- Large wheel of the first belt stage in a robot's wrist. It is fixed on a steel pinion and turns with it.
- Datum: upper end of the pinion's teeth (Ø27.5 over the tips); heights up.
- Pinion's hub: Ø23.05, 7.5 high. A 19 x 6 bearing stands on it, from 7.5 to 13.5, and presses with up to 174 N.
- Belt: 3GT, 9 wide, 109 teeth, middle at height 8, from a flanged 18-tooth wheel 74.4 mm away. Reduction 5:1, peak 4.3 N m.
- The pinion's own belt, 15 wide, runs just under the datum and needs an upper guide. On the pinion its back is at Ø31.4.
- Two M4 screws below, 22 mm either side of the axis, must be reached with a key from above.
- Room: radius 48, up to height 15.
- Made 500 times a year.

Five to one from 18 teeth makes 90, Ø85.2 over the tips, which leaves the belt about 4 mm inside the room. At that size aluminium saves weight. The wheel is turned from 6061 bar and its grooves are milled.

The bore is Ø23 for the hub, then narrows to Ø18.99 for the bearing. That seat starts 0.2 mm above the hub's end, so the bearing rests on the steel. The wheel is 13.5 mm high, 1.5 mm under the limit.

Its underside also guides the pinion's belt. A land out to Ø33 overlaps the belt's back by 0.8 mm, with a 0.6 mm bevel to lead the belt in. Outside the land the face stands back 1.5 mm, or the tooth ends and hole edges would rub the belt where it leaves the pinion.

Six Ø8 holes at radius 22 let a key down to the screws. They lie just outside the land. The teeth are still 12 mm long for the 9 mm belt.

CAD program (build123d, mm):

```python
"""Idler pulley."""

import math
from typing import NamedTuple
from build123d import *

BEARING_FIT = 0.01  # N7 round a turning outer ring, g6 in a standing inner ring
LEAD = 0.5  # lead-in chamfer


class Belt(NamedTuple):
    """A GT belt on two pulleys."""

    pitch: float
    width: float
    teeth: int
    first: int
    second: int

    def radius(self, teeth):
        return teeth * self.pitch / (2 * math.pi)

    @property
    def centres(self):
        r1, r2, c = self.radius(self.first), self.radius(self.second), self.teeth * self.pitch / 2
        for _ in range(30):
            a = math.asin((r1 - r2) / c)
            c = (self.teeth * self.pitch - r1 * (math.pi + 2 * a) - r2 * (math.pi - 2 * a)) / (2 * math.cos(a))
        return c


class Tooth(NamedTuple):
    """The GT form: a round root, two flanks whose centres lie beyond the middle, and rounded tips."""

    land: float  # from the pitch line to the pulley's rim
    depth: float
    root_r: float
    flank_r: float
    flank_offset: float
    tip_r: float
    back: float  # from the pitch line to the belt's back


ROLL_BELT, IDLER_BELT = Belt(5, 15, 98, 38, 18), Belt(3, 9, 109, 90, 18)  # the pinion's own belt, with the pinion as its second wheel; this wheel's belt, with the flanged wheel as its second
GT = {3: Tooth(0.381, 1.14, 0.85, 1.52, 0.61, 0.25, 0.88), 5: Tooth(0.572, 1.93, 1.44, 2.54, 1.03, 0.51, 1.38)}  # the standard 3GT and 5GT forms, by pitch
IDLER_SLOT_Y = 22
IDLER_PULLEY_H = 13.5
IDLER_HUB = 23
IDLER_FLANGE_D = 33
IDLER_FLANGE_BEVEL, IDLER_RELIEF = 0.6, 1.5  # a land under the idler pulley is the roll belt's upper flange; the key holes and teeth stand back from it
BEARING_D = 19
BEARING_W = 6
DOWN = (0, 0, -1)
PITCH = {3: 0.5, 4: 0.7, 5: 0.8, 6: 1}
POINT = math.tan(math.radians(20))  # height of a 140 degree drill point, for each mm of radius


class Holes(NamedTuple):
    """Like holes: their mouths, the way in, and the size. A tapped hole's d and depth are its thread's."""

    at: list
    way: tuple
    d: float
    depth: float
    kind: str = "plain"  # plain, tapped or reamed
    blind: bool = False
    counterbore: tuple = None
    countersink: float = 0

    @property
    def core(self):
        if self.kind == "tapped":
            return round(self.d - PITCH[self.d], 1)
        return self.d - 0.2 if self.kind == "reamed" and self.blind else self.d

    @property
    def drilled(self):
        if not self.blind:
            return self.depth
        return self.depth + (2.2 * PITCH[self.d] if self.kind == "tapped" else 1.2)

    def seats(self, lift=0):
        """Where a screw's head bears, lift in front of each mouth."""
        sunk = self.counterbore[1] if self.counterbore else 0
        return [Location(Plane(Vector(p) + Vector(self.way) * (sunk - lift), z_dir=-Vector(self.way))) for p in self.at]

    def threads(self):
        return [{"male": False, "d": self.d, "pitch": PITCH[self.d], "from": list(p), "to": list(Vector(p) + Vector(self.way) * self.depth)} for p in self.at]


def polar(r, angles, x=0):
    return [(x + r * math.cos(math.radians(a)), r * math.sin(math.radians(a))) for a in angles]


def ring(r, count, start=0, x=0):
    return polar(r, [start + 360 * k / count for k in range(count)], x)


def level(points, z):
    return [(x, y, z) for x, y in points]


def chamfered(corners):
    """An outline of (r, z) corners; a third number chamfers that corner."""
    out = []
    for k, (r, z, *cut) in enumerate(corners):
        here = Vector(r, z)
        ends = [here + (Vector(*corners[(k + step) % len(corners)][:2]) - here).normalized() * cut[0] for step in (-1, 1)] if cut else [here]
        out += [(p.X, p.Y) for p in ends]
    return out


def half_section(corners):
    """The face that is revolved about z."""
    return Face(Wire.make_polygon([(r, 0, z) for r, z in chamfered(corners)]))


def drill(*patterns):
    """Cuts patterns of holes into the part that is being built."""
    tools = []
    for h in patterns:
        r, core = h.d / 2, h.core / 2
        mouth = [(0, 0.2), (r, 0.2)]
        if h.counterbore:
            mouth = [(0, 2), (h.counterbore[0] / 2, 2), (h.counterbore[0] / 2, -h.counterbore[1]), (r, -h.counterbore[1])]
        elif h.countersink:
            mouth = [(0, 0.3), (h.countersink / 2 + 0.3, 0.3), (r, r - h.countersink / 2)]
        floor = [(core, -h.depth), (core, -h.drilled), (0, -h.drilled - core * POINT)] if h.blind else [(0, -h.depth)]
        tool = Solid.revolve(half_section(mouth + [(r, -h.depth)] + floor), 360, Axis.Z)
        tools += [tool.moved(Location(Plane(p, z_dir=-Vector(h.way)))) for p in h.at]
    if tools:
        add(tools, mode=Mode.SUBTRACT)


def sharp_corners(builder):
    """The vertices at which the sketch that is being built turns."""
    found, edges = [], builder.edges()
    for vertex in builder.vertices():
        ways = [e.tangent_at(end) for e in edges for end in (0, 1) if (e.position_at(end) - Vector(vertex)).length < 1e-4]
        if len(ways) == 2 and abs(ways[0].dot(ways[1])) < 0.9995:
            found.append(vertex)
    return found


def tip_radius(pitch, teeth):
    return teeth * pitch / (2 * math.pi) - GT[pitch].land


def tooth_gap(pitch, teeth):
    """The five arcs of one groove, from tip radius to tip radius, in their order round the wheel. It follows the tooth that stands on +x."""
    form, tip = GT[pitch], tip_radius(pitch, teeth)
    rise = form.root_r - form.depth + math.sqrt((form.flank_r - form.root_r) ** 2 - form.flank_offset**2)
    with BuildSketch() as groove:
        for side, mode in ((-1, Mode.ADD), (1, Mode.INTERSECT)):
            with Locations(Location((rise, side * form.flank_offset), 90 * side)):
                Circle(form.flank_r, mode=mode)
        fillet(groove.vertices().sort_by(Axis.X)[0], form.root_r)
    with BuildSketch() as wheel:
        Circle(tip)
        with PolarLocations(tip, 1, 180):
            add(groove.sketch, mode=Mode.SUBTRACT)
        fillet(sharp_corners(wheel), form.tip_r)
    return [arc.rotate(Axis.Z, 180 + 180 / teeth) for arc in wheel.edges().sort_by(Axis.Y, reverse=True) if arc.radius < tip / 2]


def grooves(pitch, teeth, z, turn=0):
    """All that lies round a pulley's teeth, out to just over their tips."""
    arcs, tip = tooth_gap(pitch, teeth), tip_radius(pitch, teeth)
    corner = arcs[0].vertices().sort_by(Axis.Y)[0]
    land = Edge.make_three_point_arc((corner.X, -corner.Y), (tip, 0), (corner.X, corner.Y))
    rim = Wire([arc.rotate(Axis.Z, turn + 360 * k / teeth) for k in range(teeth) for arc in (land, *arcs)])
    with BuildSketch(Plane.XY.offset(z)) as gaps:
        add(Face(Wire.make_circle(tip + 0.1), [rim]))
    return gaps.sketch


def pulley(section, belt, teeth, height, holes):
    with BuildPart() as wheel:
        revolve(half_section(section), Axis.Z)
        extrude(grooves(belt.pitch, teeth, 0), height, mode=Mode.SUBTRACT)
        drill(holes)
    return wheel.part


IDLER_TIP, PINION_TIP = tip_radius(IDLER_BELT.pitch, IDLER_BELT.first), tip_radius(ROLL_BELT.pitch, ROLL_BELT.second)
BEARING_SEAT, IDLER_STEP = (BEARING_D - BEARING_FIT) / 2, IDLER_PULLEY_H - BEARING_W + 0.2  # the upper bearing sits in the pulley, clear of its pressed seat
IDLER_PULLEY = ([(IDLER_HUB / 2, 0, LEAD), (PINION_TIP, 0), (IDLER_FLANGE_D / 2, IDLER_FLANGE_BEVEL), (IDLER_FLANGE_D / 2, IDLER_RELIEF), (IDLER_TIP, IDLER_RELIEF),
                 (IDLER_TIP, IDLER_PULLEY_H), (BEARING_SEAT, IDLER_PULLEY_H, 0.3), (BEARING_SEAT, IDLER_STEP), (IDLER_HUB / 2, IDLER_STEP)],
                IDLER_BELT, IDLER_BELT.first, IDLER_PULLEY_H, Holes(level(ring(IDLER_SLOT_Y, 6, 30), IDLER_PULLEY_H), DOWN, 8, IDLER_PULLEY_H))  # a key passes these holes to the two screws below

result = pulley(*IDLER_PULLEY)
```
